Cord loops in a driveshaft flex disc would creep off the ends of their bushings as the disc flexes. This part stops them, one at each bushing end: twelve a disc, 360,000 a year. It also shields the loops from those on the next bushing.

Datum: bushing axis and middle plane. The bushing is 34.8 mm across, ends at z = 12.5 and has a 0.8 mm chamfer. The loops are 4 mm thick round it and stop at z = 11, with their outer top edge bevelled by 1.1 mm. Neighbouring bushings stand 50.24 mm away, at 120 and 240 degrees from the outward radial line. The loops' straight runs toward them are 34.8 mm apart inside.

Neighbours carry the same part and shift along z by a few millimetres, so keep 2 mm or more between them. It must hold its place while rubber is injected, and let rubber through to the loops. Stay between z = 0 and z = 12.

There is only about a millimetre above the loops, so the ring is 0.4 mm spring steel strip, stamped. It covers the loops' full width, 42.8 mm across.

Six teeth on a 34.7 mm circle bite on the bushing, 0.1 mm tight. Between them the edge stands back to 35 mm and only guides. A 3 mm round notch on each side of every tooth lets it flex, and lets rubber flow through.

Two lobes, 16 mm wide, fold down toward the neighbours and fit between the loops' straight runs. They are flat, because hard strip wants straight bends, with an inside radius of 1.6 mm, four thicknesses. The bend starts at 20.3 mm radius, tucked into the loops' bevel; a square loop edge would foul it. Lobes of neighbouring rings then stand 5.6 mm apart. Each reaches 9 mm from the ring's outer face and stops 2.4 mm short of the middle plane.

The part in CadQuery (millimetres):

```python
"""Support ring, drawn upside down: its outer face lies on z = 0, lobes up. On the bushing that face is at z = 11.4, lobes down."""

import math
import cadquery as cq

BOLTS = 6
PITCH = 360 / BOLTS
PACK_T = 4
PACK_BEVEL = 1.1  # the cord loops' outer edge beds into the ring's bends
BUSH_D = 34.8
RING_T = 0.4
RING_D = BUSH_D + 2 * PACK_T
GUIDE_D = BUSH_D + 0.2
TOOTH_D = BUSH_D - 0.1  # the teeth bite on the bushing
TEETH = 6
NOTCH_D = 3
NOTCH_ANGLE = 9  # to each side of a tooth
LOBE_W = 16
LOBE_H = 9
LOBE_BEND_R = 4 * RING_T
LOBE_ROOT = RING_D / 2 - PACK_BEVEL  # the lobes lie close to the loops
LOBE_CORNER_R = 1
LOBE_HEADINGS = (180 - PITCH, 180 + PITCH)  # toward the two neighbours

Z_AXIS = ((0, 0, 0), (0, 0, 1))

ring = cq.Workplane("XY").circle(RING_D / 2).extrude(RING_T)
tab = cq.Workplane("XY").box(LOBE_ROOT, LOBE_W, RING_T, centered=(False, True, False))
for heading in LOBE_HEADINGS:
    ring = ring.union(tab.rotate(*Z_AXIS, heading))
    ring = ring.cut(tab.translate((LOBE_ROOT, 0, 0)).rotate(*Z_AXIS, heading))
ring = ring.cut(cq.Workplane("XY").circle(TOOTH_D / 2).extrude(RING_T))
for angle in (-NOTCH_ANGLE, NOTCH_ANGLE):
    ring = ring.cut(
        cq.Workplane("XY")
        .polarArray(BUSH_D / 2, angle, 360, TEETH)
        .circle(NOTCH_D / 2)
        .extrude(RING_T)
    )

# Guide edges stand back between the teeth
guide = cq.Workplane("XY").cylinder(
    RING_T, GUIDE_D / 2, angle=360 / TEETH - 2 * NOTCH_ANGLE, centered=(True, True, False)
)
for i in range(TEETH):
    ring = ring.cut(guide.rotate(*Z_AXIS, NOTCH_ANGLE + i * 360 / TEETH))

# Hard strip takes straight bends only, so the lobes are flat
bend_top = RING_T + LOBE_BEND_R
lobe_face = LOBE_ROOT + LOBE_BEND_R
c45 = math.sqrt(0.5)
lobe = (
    cq.Workplane("XZ")
    .moveTo(LOBE_ROOT, 0)
    .threePointArc(
        (LOBE_ROOT + bend_top * c45, bend_top - bend_top * c45),
        (lobe_face + RING_T, bend_top),
    )
    .lineTo(lobe_face + RING_T, LOBE_H)
    .lineTo(lobe_face, LOBE_H)
    .lineTo(lobe_face, bend_top)
    .threePointArc(
        (LOBE_ROOT + LOBE_BEND_R * c45, bend_top - LOBE_BEND_R * c45),
        (LOBE_ROOT, RING_T),
    )
    .close()
    .extrude(LOBE_W / 2, both=True)
    .edges("|X")
    .fillet(LOBE_CORNER_R)
)
for heading in LOBE_HEADINGS:
    ring = ring.union(lobe.rotate(*Z_AXIS, heading))

result = ring
```
